This part closes the underside of a small turbomolecular vacuum pump and cools it. Heights are from its joint with the base above.

- The base has a flat face 130 mm across, a 96 mm bore 7 mm deep, and four M5 threads 9 mm deep on a 120 mm circle.
- Keep air out of a space at 200 Pa.
- Support a 26 mm spring, pushing with 40 N, at 12 mm below the joint.
- Stop a falling cup, 26.5 to 29 mm across, at 4 mm below the joint.
- Clear the turning shaft and nut, 17.3 mm across, which end 2 mm below the joint.
- Let nitrogen pass between two 3 mm holes in the bore's ceiling, 40 and 18.5 mm from the axis.
- Remove 30 W with 1 L/min of water at 3 bar, through two G1/8 fittings on one side.
- Reach at most 18 mm below the joint.
- 1,000 a year.

Water and vacuum meet in this part, so the channel is drilled in solid metal with no joint between them. Three 7 mm holes form a U, and the third hole's mouth takes a plug. At least 2.5 mm of metal separates the channel from the vacuum. The water warms by only 30 / (0.0167 × 4,180) = 0.4 K.

It is 6061-T6, which conducts heat well, turned, milled and anodised. Flats 108 mm apart on the 130 mm round let the drills start square and give the fittings a flat seat.

A 95.9 mm spigot centres the cover. Its groove leaves 1.5 mm for a 2 mm O-ring, a 25% squeeze. The spigot is hollowed to 89 mm, which uncovers both nitrogen holes. The hollow's floor, 4 mm below the joint, is also the cup's stop, and a 26.5 mm pocket in it centres the spring.

Corner notches 7 mm deep hide the M5 heads and washers, which need 5 + 1.6 = 6.6 mm.

The model, in build123d:

```python
"""Cover. Heights are from its underside, upward; the joint with the base is at 18."""

from math import cos, radians, sin
from build123d import *

G18 = 9.728  # G1/8 pipe thread
PITCH = {2: 0.4, 3: 0.5, 4: 0.7, 5: 0.8, 6: 1, 8: 0.75, G18: 0.907}
CORE = {2: 1.6, 3: 2.5, 4: 3.3, 5: 4.2, 6: 5, 8: 7.2, G18: 8.8}
CLEAR = {3: 3.4, 4: 4.5, 5: 5.5, 6: 6.6}
PLAY = 0.05
EDGE = 0.5
SPIGOT_H = 6.5
SEAL_AT = 2
GROOVE_DEPTH = 1.5
GROOVE_W = 2.7
BODY_R, COVER_W, COVER_H, COVER_BOLT_R = 65, 108, 18, 60
NOTCH_AT, NOTCH_H, NOTCH_R = 36, 7, 6.5
COVER_SPIGOT_R, DISH_R, DISH_Z, SPRING_SEAT_R, SPRING_Z = 48, 44.5, 14, 13.25, 6
WATER_D = 7
WATER_Z = 8
WATER_AT = 24
WATER_TAP = 10
WATER_DEPTH = COVER_W / 2 + WATER_AT + 2


def polar(r, angle, z=0):
    return (r * cos(radians(angle)), r * sin(radians(angle)), z)


def bolt_circle(r, count, z, start=0, facing=1):
    """Mouths of evenly spaced holes that face up (1) or down (-1)."""
    return [Plane(polar(r, start + 360 * k / count, z), z_dir=(0, 0, facing)).location for k in range(count)]


def side(r, angle, z):
    """A place on the wall: its z points outward and its y up."""
    return Plane(polar(r, angle, z), x_dir=polar(1, angle + 90), z_dir=polar(1, angle)).location


COVER_TAPS = bolt_circle(COVER_BOLT_R, 4, 0, 45, -1)
WATER_PORTS = [side(COVER_W / 2, angle, WATER_Z) * Pos(x, 0) for angle, x in ((0, -WATER_AT), (0, WATER_AT), (90, WATER_AT))]
CUT = Mode.SUBTRACT


def revolved(*points, mode=Mode.ADD):
    with BuildSketch(Plane.XZ) as profile:
        Polygon(*points, align=None)
    revolve(profile.sketch, Axis.Z, mode=mode)


def ring(inner, outer, low, high, mode=Mode.ADD):
    revolved((inner, low), (outer, low), (outer, high), (inner, high), mode=mode)


def circles(body, *places):
    """The round edges at these (radius, height)."""
    return [e for e in body.edges().filter_by(GeomType.CIRCLE)
            if any(abs(e.radius - r) + (e.arc_center - (0, 0, z)).length < 1e-4 for r, z in places)]


def holes(mouths, d, depth, above=0):
    with Locations(*[mouth * Pos(0, 0, (above - depth) / 2) for mouth in mouths]):
        Cylinder(d / 2, depth + above, mode=CUT)


def drilled_depth(size, depth):
    return depth + 2 * PITCH[size]


def tapped(mouths, size, depth, drilled=None):
    holes(mouths, size, depth)
    holes(mouths, CORE[size], drilled or drilled_depth(size, depth))


top = COVER_H + SPIGOT_H
with BuildPart() as body:
    with BuildSketch():
        Circle(BODY_R)
        Rectangle(COVER_W, COVER_W, mode=Mode.INTERSECT)
    extrude(amount=COVER_H)
    ring(0, COVER_SPIGOT_R - PLAY, COVER_H, top)
    chamfer(circles(body, (COVER_SPIGOT_R - PLAY, top)), EDGE)
    ring(COVER_SPIGOT_R - GROOVE_DEPTH, BODY_R, COVER_H + SEAL_AT, COVER_H + SEAL_AT + GROOVE_W, CUT)
    ring(0, DISH_R, DISH_Z, top, CUT)
    ring(0, SPRING_SEAT_R, SPRING_Z, top, CUT)
    with BuildSketch():
        with GridLocations(4 * NOTCH_AT, 4 * NOTCH_AT, 2, 2):
            RectangleRounded(2 * NOTCH_AT, 2 * NOTCH_AT, NOTCH_R)
    extrude(amount=NOTCH_H, mode=CUT)
    holes(COVER_TAPS, CLEAR[5], COVER_H)
    tapped(WATER_PORTS, G18, WATER_TAP)
    holes(WATER_PORTS, WATER_D, WATER_DEPTH)

result = body.part
```
